Last gear of a small wheel drive, fixed to the wheel's axle. Axial sizes start at the end face of the inner bush.
- Driven by an acetal pinion: module 0.8, 12 teeth, 20°, profile shift +0.3, centres 21.6 mm apart, teeth from −0.1 to 6.3.
- Ratio 3.5 to 1; 82 rpm; 0.7 N·m at worst.
- Steel axle: 5 mm up to 0.3, then a cone to 4.5 mm at 0.9. Knurled to 4.75 from 2.9 to 9.2. From 9.4 it narrows to 4 mm.
- Outer bush: end face at 10.2.
- A larger gear on the pinion's shaft sweeps to within 5.6 mm of our axis, from 6.3 to 9.5.
- Housing: 18.2 mm radius round the axis.
- Greased and closed. 100,000 a year.

The ratio asks for 42 teeth. A profile shift of −0.3 balances the pinion's and keeps the centres at 21.6. PA6 runs well against acetal, and at this volume the gear is moulded complete.

The teeth are 5.4 wide. At 0.7 N·m they carry 0.7/0.0168 = 42 N, which gives 42/(5.4 × 0.8 × 0.35) = 28 MPa at the root.

The neighbouring large gear decides the rest. Past the teeth only a slim hub fits, so it is 9 across and clears that gear by 1.1. The hub makes the gear 9.7 long, with 0.5 of play between the bushes.

The 4.44 bore grips the knurl over 6.3 mm, at 2 × 700/(π × 4.75² × 6.3) = 3.1 MPa of shear. Its mouth opens as a cone to 5.4, to clear the axle's thicker part. A 27 mm recess leaves a 2.6 web and a rim of about 2, so that the gear cools evenly and stays round.

The part in build123d (millimetres):

```python
"""Output gear. The end face of the inner bush lies at Z = 2.4, and Z runs toward the outer bush."""

from math import acos, cos, degrees, pi, radians, sin, tan
from build123d import *

FINE = 0.6
PRESS = 0.06
WHEEL_STAGES = ((0.5, 12, 48), (0.6, 12, 52), (0.8, 12, 42))  # module, pinion, wheel
SHIFT = 0.3
BACKLASH = 0.1
AXLE_D = 5
GEAR_SEAT_D = 4.5
GEAR_Z0 = 2.7
GEAR_Z1 = 12.4


def polar(radius, angle, centre=(0, 0)):
    return centre[0] + radius * cos(radians(angle)), centre[1] + radius * sin(radians(angle))


def disc(d, *places):
    with BuildSketch() as s:
        with Locations(*(places or [(0, 0)])):
            Circle(d / 2)
    return s.sketch


def teeth(module, count, shift):
    """A 20 degree involute gear with a tooth on +X."""
    pitch = module * count / 2
    base, tip, root = pitch * cos(radians(20)), pitch + module * (1 + shift), pitch - module * (1.25 - shift)
    involute = lambda r: tan(acos(base / r)) - acos(base / r)
    thickness = module * (pi / 2 + 2 * shift * tan(radians(20))) - BACKLASH / 2
    half = lambda r: degrees(thickness / (2 * pitch) + involute(pitch) - involute(max(r, base)))
    flank = [root, (root + tip) / 2, tip] if root > base else [root, base + (tip - base) / 3, tip]
    with BuildSketch() as s:
        with BuildLine():
            for k in range(count):
                a, step = k * 360 / count, 360 / count
                ThreePointArc([polar(r, a - half(r)) for r in flank])
                Line(polar(tip, a - half(tip)), polar(tip, a + half(tip)))
                ThreePointArc([polar(r, a + half(r)) for r in flank[::-1]])
                Line(polar(root, a + half(root)), polar(root, a + step - half(root)))
        make_face()
    return s.sketch


def prism(sketch, z0, z1, draft=0, on=Plane.XY):
    """The sketch at z0, drawn out to z1; with draft it narrows on the way."""
    with BuildPart() as p:
        solids = [extrude(f if f.normal_at().Z > 0 else -f, abs(z1 - z0), dir=(0, 0, 1), taper=draft, mode=Mode.PRIVATE) for f in sketch.faces()]
    return [on.location * Pos(0, 0, z0) * (s if z1 > z0 else s.mirror(Plane.XY)) for part in solids for s in part.solids()]


def pad(sketch, z0, z1, draft=0, on=Plane.XY):
    add(prism(sketch, z0, z1, draft, on))


def pocket(sketch, z0, z1, draft=0, on=Plane.XY):
    add(prism(sketch, z0, z1, draft, on), mode=Mode.SUBTRACT)


def big_teeth(stage):
    return teeth(stage[0], stage[2], -SHIFT if stage[1] < 17 else 0)


with BuildPart() as p:
    pad(big_teeth(WHEEL_STAGES[2]), GEAR_Z0, 8.1)
    pocket(disc(27), 8.1, 5.3)
    pad(disc(9), 5.3, GEAR_Z1, FINE)
    pocket(disc(GEAR_SEAT_D - PRESS), GEAR_Z0, GEAR_Z1)
    pocket(disc(AXLE_D + 0.4), GEAR_Z0, 5.3, 10)

result = p.part
```
